In a delivery robot, one cross-beam carries both wheel motors; 2,000 are needed a year. Measured from the beam's middle, with y toward the rear, each motor's axle lies on top at x = ±140 under a clamp that two M6 screws at y = ±15 draw down from below, and two mild steel cheeks with outer faces at x = ±119.7 fork over the rear edge; clamps and forks are made to suit the beam. Rubber buffers with M6 × 8 studs stand below it at (±50, −1.2) and above it at (±76, 9.9), each tyre pushes up with 135 N at x = ±180 while its motor twists with up to 12 N m, the beam passes gaps 60 mm wide, and the motor covers begin at x = ±157.

Nothing here needs more than a straight bar with holes. I saw 308 mm of bright mild steel flat, 50.8 × 9.525 mm, whose drawn faces are true enough to seat the axles without milling. Mild steel can also be welded into the cheeks.

The tyre's lever to the cheek is 60 mm, so 135 N gives 8.1 N m. At a buffer's hole the section modulus is (50.8 − 6) × 9.525² / 6 = 677 mm³, so that is 12 MPa, and the motor's twist adds about 9 MPa of shear. Kerb knocks can be many times harder before the steel yields.

The thickness also takes the buffers' 8 mm studs in plain tapped holes, without nuts. The clamp screws pass through 6.6 mm holes. At each end 3 mm stay free before the motor cover. Zinc plating comes after welding.

CAD program (build123d, mm):

```python
"""Axle beam. Carries both motors and the rocker's buffers."""

import math
from build123d import *

def sin(angle):
    return math.sin(math.radians(angle))


def cos(angle):
    return math.cos(math.radians(angle))


def grid(w, h, x=0, y=0):
    """The corners of a rectangle about a point."""
    return [(x + i * w / 2, y + j * h / 2) for i in (-1, 1) for j in (-1, 1)]


def pairs(*points):
    """Points with their mirror images across x = 0."""
    return [(s * x, y) for x, y in points for s in (-1, 1)]


HEAVY = 4.76
CLEAR = {2: 2.4, 3: 3.4, 4: 4.5, 5: 5.5, 6: 6.6}
FLOOR_Z = 42
FLOOR_TOP = FLOOR_Z + HEAVY
WHEEL_D = 170
AXLE_Z = WHEEL_D / 2
AXLE_FLATS = 12
CASTER_H = 100
PIVOT_Y, PIVOT_Z, ROCK = 45, 66, 8  # degrees each way
CLAMP_X = 140
CLAMP_PITCH = 30
BEAM, BEAM_TOP = (2 * CLAMP_X + 28, 50.8, 9.525), AXLE_Z - AXLE_FLATS / 2
BEAM_Z = BEAM_TOP - BEAM[2]
BUFFER_D = 20
BUFFER_L = 15


def buffer_y(face, stop):
    """Where on the beam a buffer's face meets a plate at the end of the rocker's swing."""
    return round(PIVOT_Y + BUFFER_D / 2 - abs(stop - PIVOT_Z - (face - PIVOT_Z) * cos(ROCK)) / sin(ROCK), 1)


LOWER_BUFFERS, UPPER_BUFFERS = pairs((50, buffer_y(BEAM_Z - BUFFER_L, FLOOR_TOP))), pairs((76, buffer_y(BEAM_TOP + BUFFER_L, CASTER_H)))
CUT = Mode.SUBTRACT


def rods(points, d, z0, z1, mode=Mode.ADD, plane=Plane.XY):
    """Cylinders square to a plane, between two heights above it."""
    with Locations(*[plane.location * Pos(x, y, (z0 + z1) / 2) for x, y in points]):
        Cylinder(d / 2, abs(z1 - z0), mode=mode)


CLAMP_BOLTS = grid(2 * CLAMP_X, CLAMP_PITCH)

with BuildPart() as part:
    Box(*BEAM)
    rods(CLAMP_BOLTS, CLEAR[6], -BEAM[2], BEAM[2], CUT)
    rods(LOWER_BUFFERS + UPPER_BUFFERS, 6, -BEAM[2], BEAM[2], CUT)

result = part.part
```
